Each of four sliders in a miniature robot is moved by its own screw. Design that screw.

Datum: inner face of the rear plate, forward positive.
- Bronze nut, 3 mm long, M1.6 x 0.2 thread, travelling between the rear plate and a front plate at 15.
- Rear jewel: bore 1.1 mm, from 0 to −0.8, taking thrust on its flat face. A second jewel, bore 1.2 mm, ends at −3.1.
- Front jewel: bore 0.8 mm, from 15 to 15.5. It only guides; the front plate ends at 16.2.
- A drive sleeve, bore 1.1 mm and 2.5 mm deep, is bonded on the screw's tail, its face at −3.13.
- Running play in the jewels: 0.03 mm.
- Up to 4 N mm and 23 N either way, 600 rpm, greased.
- Sliders must hold unpowered.
- 20 a year.

The screw rubs on bronze and ruby at 600 rpm, so it is stainless 420, turned, hardened, and ground on the journals and the thrust shoulder. The rest is thinly gilded.

The thread runs 14.8 mm from the shoulder. That stops 0.2 mm short of the front plate, so no thrust can reach the jewel there. Its lead angle of 2.5° is well below the friction angle, which holds the slider.

The journals are 0.03 mm under their jewels: 1.07 mm at the tail and 0.77 mm at the nose. The tail is 5.53 mm long, 2.4 of it inside the sleeve. The nose is 1.25 mm long and stays inside the front plate.

A turned corner always keeps a small fillet, which would ride on the jewel's edge. An undercut to 0.85 mm puts it inside the bore, and the shoulder bears flat. This is the weakest section: 16 × 4 / (π × 0.85³) = 33 MPa in torsion and 23 / 0.57 = 40 MPa in tension, both small for hardened steel.

The model, in FreeCAD:

```python
"""Leadscrew. Its thrust shoulder is z = 0."""

import math
import FreeCAD as App
import Part
from FreeCAD import Vector

RUN = 0.03
SCREW_FLOAT = 0.03
BAY = 15  # between the end plates
LEDGE_T = 0.5
FLANGE_T = 2.6
REAR_T = LEDGE_T + FLANGE_T
SCREW_D = 1.6
JOURNAL_CHAMFER = 0.08
THREAD_CHAMFER = 0.1
NOSE_JEWEL = (0.8, 1.5, 0.5)
TAIL_JEWEL = (1.1, 1.8, 0.8)
NOSE_D, TAIL_D = NOSE_JEWEL[0] - RUN, TAIL_JEWEL[0] - RUN
NOSE_FREE = 0.2  # the nose jewels take no thrust: the rear plate's two jewels hold each screw between its shoulder and its sleeve
THREAD_L, NOSE_L = BAY - NOSE_FREE, 1.25
UNDERCUT_D, UNDERCUT_L, UNDERCUT_R, RAMP = 0.85, 0.15, 0.1, 30  # the fillet lies inside the jewel's bore, and the shoulder bears flat
SLEEVE_LAP = 2.4
TAIL_L = REAR_T + SCREW_FLOAT + SLEEVE_LAP


def ramp(high, low):
    """The length in which a turning tool sinks from one diameter to another."""
    return (high - low) / 2 / math.tan(math.radians(RAMP))


# half profile in the XZ plane, from the tail up to the nose
tail = Part.makePolygon([
    Vector(0, 0, -TAIL_L),
    Vector(TAIL_D / 2 - JOURNAL_CHAMFER, 0, -TAIL_L),
    Vector(TAIL_D / 2, 0, -TAIL_L + JOURNAL_CHAMFER),
    Vector(TAIL_D / 2, 0, -UNDERCUT_L - ramp(TAIL_D, UNDERCUT_D)),
    Vector(UNDERCUT_D / 2, 0, -UNDERCUT_L),
    Vector(UNDERCUT_D / 2, 0, -UNDERCUT_R),
])
bend = UNDERCUT_R * (1 - math.sqrt(0.5))
undercut_fillet = Part.Arc(
    Vector(UNDERCUT_D / 2, 0, -UNDERCUT_R),
    Vector(UNDERCUT_D / 2 + bend, 0, -bend),
    Vector(UNDERCUT_D / 2 + UNDERCUT_R, 0, 0),
).toShape()
thread_and_nose = Part.makePolygon([
    Vector(UNDERCUT_D / 2 + UNDERCUT_R, 0, 0),
    Vector(SCREW_D / 2 - THREAD_CHAMFER, 0, 0),
    Vector(SCREW_D / 2, 0, THREAD_CHAMFER),
    Vector(SCREW_D / 2, 0, THREAD_L - THREAD_CHAMFER),
    Vector(SCREW_D / 2 - THREAD_CHAMFER, 0, THREAD_L),
    Vector(NOSE_D / 2, 0, THREAD_L),
    Vector(NOSE_D / 2, 0, THREAD_L + NOSE_L - JOURNAL_CHAMFER),
    Vector(NOSE_D / 2 - JOURNAL_CHAMFER, 0, THREAD_L + NOSE_L),
    Vector(0, 0, THREAD_L + NOSE_L),
    Vector(0, 0, -TAIL_L),
])
profile = Part.Face(Part.Wire(tail.Edges + [undercut_fillet] + thread_and_nose.Edges))
screw = profile.revolve(Vector(0, 0, 0), Vector(0, 0, 1), 360)

result = screw
Part.show(result)
```
